- Body-side half of a toy robot's hollow left arm; it carries the shoulder joint.
- Datum: shoulder axis at the arm's seam; x toward the body.
- Body's bearing: bore about 14.3 mm, x = 13.2 to 17.95. Two opposite notches round it, 3.15 deep and 9.55 in radius, let the arm turn 21° each way.
- Lever: lies at x = 18.1 and drives the arm through two ramp teeth 0.6 mm high at radii 3.4 to 6.2. A 6 mm spring, 5 mm long, presses on its 2 mm hub. A 2.3 mm screw on the axis holds them.
- Hand: light tube with a flange of 12.2 mm radius, its muzzle 61 mm from the axis. The flange's back lies 18.7 mm behind the muzzle; two notches in it, 2.3 mm wide, toward the body and away from it, take keys that keep the hand from turning. A 5 mm lamp sits behind it.
- Other half: meets this one at x = 0. It has a 2.3 mm hole for a peg in the hub, a 4.7 mm screw boss in the forearm that stands 1 mm across the seam, and a 4.4 mm screw boss on the axis that reaches x = 16.7.
- Lamp's plug, 2.8 × 3 mm, must pass through the shoulder.
- Loads: slips at about 80 mN m; 90 N pull.
- 200,000 a year.

A hollow arm with a lamp and wires inside has to be split. The seam lies square to the shoulder's axis, so the whole journal stays in this half and its bearing surface has no parting line along it.

- It is moulded in ABS, like other visible toy skins, with walls of 1.4 mm, and of 2 mm in the upper arm.
- The journal is 14 mm across. Two lugs beside it run in the body's notches and stop the arm.
- Its end face has two notches for the lever's teeth. A 4.7 mm post, 7 mm long, centres lever and spring and gives the screw's head a seat. The screw passes through to the other half and clamps the two together.
- A 3.1 × 3.4 mm window beside the post passes the plug.
- A groove holds the hand's flange, and a rib carries half the lamp's seat.
- A peg in the hub aligns the seam, and a second screw in the forearm closes it.

The model, in CadQuery:

```python
"""Left arm inner.

The origin is the brief's datum, but X runs away from the body, so this half lies at negative x; Y runs backward and Z up.
SHOULDER_X, JOURNAL_X and SEAM_X are measured from the robot's middle. The cannon is the hand's light tube.
"""

import math
import cadquery as cq

DRAFT = 1
FINE_DRAFT = 0.6  # ribs, bosses and bores
THIN = 1.4  # the arm's wall
PLAY = 0.15  # between mouldings that lie in one another
LEAD_IN = 0.3  # chamfer at the mouth of a bore
CLEAR_R, WELL_R, BOSS_R = 1.3, 2.45, 2.5  # clearance hole, head's well, boss
SEAT = 2
SHOULDER_X = 35.1
SHOULDER_R = 10.5
JOURNAL_R, JOURNAL_X = 7, 30.2  # the arm's hollow journal and its inner end
ARM_LUG_R = 9.3
ARM_LUG_HALF = 2
ARM_LUG_L = 3
SEAM_X, HUB_R, HUB_OUT = 48.3, 13, 10.2
MUZZLE_REACH, MUZZLE_DIP, FOREARM_RISE = 61, 5.6, 10  # from the shoulder's axis, in the middle of the swing
FOREARM_R, FOREARM_L, ELBOW_R = 13.9, 30, 7.6
UPPER_ARM_R, UPPER_ARM_WALL, ELBOW_BACK, ELBOW_BEND = 4.6, 2, 32.5, 6.5
CANNON_R = 11.4
CANNON_L = 14.5
CANNON_FLANGE_R, CANNON_BACK, HAND_LAMP_BACK, ARM_SCREW_BACK, ARM_SCREW_DOWN = 12.2, 4.2, 9.5, 19.5, 3
ARM_PEG = (4.5, 6)
LEVER_DOGS = (3.4, 6.2)
PLUG_WAY = (3.1, 3.4)
JOURNAL_WAY = 4.1
SPRING_L = 5
SPRING_POST_R = 2.35
DOG_H, DOG_FLANK = 0.6, 50  # the arm slips at about 0.08 N m
LED_R = 2.5
LED_FLANGE_R = 2.9


def sin(angle):
    return math.sin(math.radians(angle))


def cos(angle):
    return math.cos(math.radians(angle))


def tan(angle):
    return math.tan(math.radians(angle))


def rounding(before, corner, after, radius):
    """Start, middle and end of the arc that rounds a corner."""
    come, go = (corner - before).normalized(), (after - corner).normalized()
    half_turn = come.getAngle(go) / 2
    back = radius * math.tan(half_turn)
    return [corner - come * back, corner + (go - come).normalized() * (radius / math.cos(half_turn) - radius), corner + go * back]


def outline(workplane, corners):
    """A closed wire through corners (x, y) or (x, y, radius)."""
    points = [cq.Vector(*c[:2]) for c in corners]
    stops = []
    for k, p in enumerate(points):
        if len(corners[k]) > 2:
            stops.append(rounding(points[k - 1], p, points[(k + 1) % len(points)], corners[k][2]))
        else:
            stops.append([p])
    wire = workplane.moveTo(stops[-1][-1].x, stops[-1][-1].y)
    for stop in stops:
        wire = wire.lineTo(stop[0].x, stop[0].y)
        if len(stop) > 1:
            wire = wire.threePointArc(stop[1], stop[2])
    return wire.close()


def oblong(x0, x1, y0, y1, *radius):
    return [(x, y, *radius) for x, y in ((x0, y0), (x1, y0), (x1, y1), (x0, y1))]


def prism(bounds, plane, height, draft=DRAFT, radius=None):
    """An oblong, drawn from its plane over height (against the normal if negative) and narrowing by the draft."""
    x0, x1, y0, y1 = bounds
    grow = -abs(height) * tan(draft)
    foot, top = ([], []) if radius is None else ([radius], [radius + grow])
    section = outline(cq.Workplane(plane), oblong(x0, x1, y0, y1, *foot)).workplane(offset=height)
    return outline(section, oblong(x0 - grow, x1 + grow, y0 - grow, y1 + grow, *top)).loft(ruled=True)


def turned(corners, plane):
    """A profile of (radius, height) corners, revolved about the plane's normal."""
    side = cq.Plane(plane.origin, plane.xDir, -plane.yDir)
    return outline(cq.Workplane(side), corners).revolve(360, (0, 0, 0), (0, 1, 0))


def peg(start, end, radius, draft=FINE_DRAFT):
    """A round boss or hole with this radius at its start, narrowing toward its end by the draft."""
    way = cq.Vector(end) - cq.Vector(start)
    length = way.Length
    return turned([(0, 0), (radius, 0), (radius - length * tan(draft), length), (0, length)], cq.Plane(start, normal=way))


def across(x):
    """The plane square to the shoulders at x; its coordinates are y and z."""
    return cq.Plane.named("YZ", (x, 0, 0))


def lamp_seat(at, way):
    """The room of a 5 mm LED between two half seats: a groove for its flange, and bores for its dome and leads."""
    return turned([(0, -4.5), (1.9, -4.5), (1.9, -0.05), (LED_FLANGE_R + 0.1, -0.05), (LED_FLANGE_R + 0.1, 1.1), (LED_R + 0.1, 1.1), (LED_R + 0.1, 4), (0, 4)], cq.Plane(at, normal=way))


def spigot_seat(y, z, way=1):
    """At a seam on x = 0: the recess for the other half's boss, with its lead-in, and the screw's hole behind it."""
    return turned([(0, -1), (BOSS_R + LEAD_IN, -1), (BOSS_R + LEAD_IN, 0), (BOSS_R - 0.05, 0.45), (BOSS_R - 0.05, 1), (CLEAR_R, 1), (CLEAR_R, 4), (0, 4)], cq.Plane((0, y, z), normal=(way, 0, 0)))


MUZZLE = cq.Plane((0, -MUZZLE_REACH * cos(MUZZLE_DIP), -MUZZLE_REACH * sin(MUZZLE_DIP)), (1, 0, 0), (0, -cos(FOREARM_RISE), sin(FOREARM_RISE)))
FOREARM = cq.Plane(MUZZLE.toWorldCoords((0, 0, -CANNON_L)), MUZZLE.xDir, MUZZLE.zDir)
ARM_SCREW = FOREARM.toWorldCoords((0, -ARM_SCREW_DOWN, -ARM_SCREW_BACK))


def forearm_point(back):
    return FOREARM.toWorldCoords((0, 0, -back))


def upper_arm(radius):
    """The tube from the hub, round the elbow into the forearm."""
    way = forearm_point(ELBOW_BACK)
    elbow, end = [cq.Vector(p.y, p.z) for p in (way, forearm_point(FOREARM_L - 3))]
    start, middle, stop = rounding(cq.Vector(0, 0), elbow, end, ELBOW_BEND)
    path = cq.Workplane("YZ").moveTo(0, 0).lineTo(start.x, start.y).threePointArc(middle, stop).lineTo(end.x, end.y).wire()
    return cq.Workplane(cq.Plane((0, 0, 0), cq.Vector(1, 0, 0).cross(way), way)).circle(radius).sweep(path)


face, end = SHOULDER_X + PLAY - SEAM_X, JOURNAL_X - SEAM_X
hub, arm = cq.Plane((0, 0, 0), (0, 1, 1), (1, 0, 0)), cq.Plane(FOREARM.origin, -FOREARM.yDir, FOREARM.zDir)
mouth = CANNON_R + PLAY

# outside of the arm
skin = turned([(0, end), (JOURNAL_R - 0.4, end), (JOURNAL_R - 0.05, end + 0.4), (JOURNAL_R, face), (SHOULDER_R - 0.2, face), (HUB_R - 0.3, face + 3.2, 2), (HUB_R, 0),
               (HUB_R - 0.5, HUB_OUT - 0.9, 7.5), (0, HUB_OUT)], hub)
skin = skin.union(upper_arm(UPPER_ARM_R))

# the stop lugs, the post for lever and spring, and the notches for the lever's dogs
lug = prism((JOURNAL_R - 0.5, 12, -ARM_LUG_HALF, ARM_LUG_HALF), across(face + 0.4), -ARM_LUG_L - 0.3)
lug = lug.intersect(peg((face + 0.5, 0, 0), (face - ARM_LUG_L, 0, 0), ARM_LUG_R))
skin = skin.union(lug).union(lug.mirror("XZ"))
skin = skin.union(peg((end, 0, 0), (end - SEAT - SPRING_L, 0, 0), SPRING_POST_R))
inner, outer = LEVER_DOGS
grow = 0.04
top, foot = 0.4 + grow, 0.4 + grow + DOG_H / tan(DOG_FLANK)
notch = (
    cq.Workplane("XY", origin=(end, 0, inner - 2 * grow))
    .polyline([(0, -foot), (0, foot), (DOG_H + grow, top), (DOG_H + grow, -top)])
    .close()
    .extrude(outer - inner + 4 * grow)
)
skin = skin.cut(notch).cut(notch.mirror("XY"))
skin = skin.union(turned([(0, 0.9), (mouth + 1, 0, 0.4), (FOREARM_R - 0.3, -2.2, 2), (FOREARM_R - 0.05, -6), (FOREARM_R - 0.45, -6.6), (FOREARM_R, -7.2), (FOREARM_R - 0.4, -15, 30),
                          (ELBOW_R, -FOREARM_L, 1.2), (0, -FOREARM_L - 1.7)], arm))

# inside of the arm
room = turned([(0, end + THIN), (JOURNAL_R - THIN - 0.1, end + THIN), (JOURNAL_R - THIN, face + THIN), (SHOULDER_R - 0.9, face + THIN), (HUB_R - 0.3 - THIN, face + 3.8, 1), (HUB_R - THIN, 0),
               (HUB_R - 0.5 - THIN, HUB_OUT - 0.8 - THIN, 6.1), (0, HUB_OUT - THIN)], hub)
room = room.union(upper_arm(UPPER_ARM_R - UPPER_ARM_WALL))
groove = CANNON_FLANGE_R + PLAY  # for the cannon's flange
room = room.union(turned([(0, 2), (mouth, 2), (mouth, 1.4 - CANNON_BACK), (groove, 1.25 - CANNON_BACK), (groove, -CANNON_BACK - 0.05), (mouth, -CANNON_BACK - 0.2), (mouth, -CANNON_BACK - 1.2),
                          (FOREARM_R - THIN - 0.2, -CANNON_BACK - 1.5), (FOREARM_R - 0.4 - THIN, -14.7, 28.6), (ELBOW_R - 1, THIN - 0.2 - FOREARM_L), (0, THIN - 1.7 - FOREARM_L)], arm))
room = room.union(peg((end + 3, 0, 0), (end - SEAT - SPRING_L - 1, 0, 0), CLEAR_R + 0.08))  # for the lever's screw and the lamp's plug
deep, wide = PLUG_WAY
room = room.union(prism((-JOURNAL_WAY - deep / 2, -JOURNAL_WAY + deep / 2, -wide / 2, wide / 2), across(end - 0.5), face + THIN + 1 - end, -FINE_DRAFT, 0.4))

# the lamp's seat and the key for the cannon
wall = cq.Plane(forearm_point(HAND_LAMP_BACK), FOREARM.zDir, (-1, 0, 0))
room = room.cut(prism((-1.1, 2.2, -4.3, 4.3), wall, 14, -FINE_DRAFT).cut(lamp_seat(wall.origin, FOREARM.zDir)))
key = (
    cq.Workplane(FOREARM)
    .workplane(offset=-CANNON_BACK - 0.5)
    .moveTo(-14, -1)
    .rect(14 - mouth - 0.1, 2, centered=False)
    .extrude(2.4)
)
room = room.cut(key)

# the inner half, with a well and a peg
y, z = ARM_SCREW.y, ARM_SCREW.z
beyond = cq.Workplane("YZ").moveTo(-52, -28).rect(68, 44, centered=False).extrude(16)  # all that lies past the seam
outside = (
    skin.cut(beyond)
    .union(peg((-1, *ARM_PEG), (3.3, *ARM_PEG), 1.4, 0))
    .cut(peg((-1 - THIN, y, z), (-1 - THIN - 15, y, z), WELL_R, -FINE_DRAFT))
)
inside = (
    room.union(beyond)
    .cut(peg((0, y, z), (-14, y, z), WELL_R + 1.1, -FINE_DRAFT).cut(spigot_seat(y, z, -1)))
    .cut(turned([(0, 3), (0.8, 3), (1.1, 2.6), (1.1, 0), (1.5, 0), (1.65, -13), (0, -13)], cq.Plane((0, *ARM_PEG), normal=(1, 0, 0))))
)

result = outside.cut(inside)
```
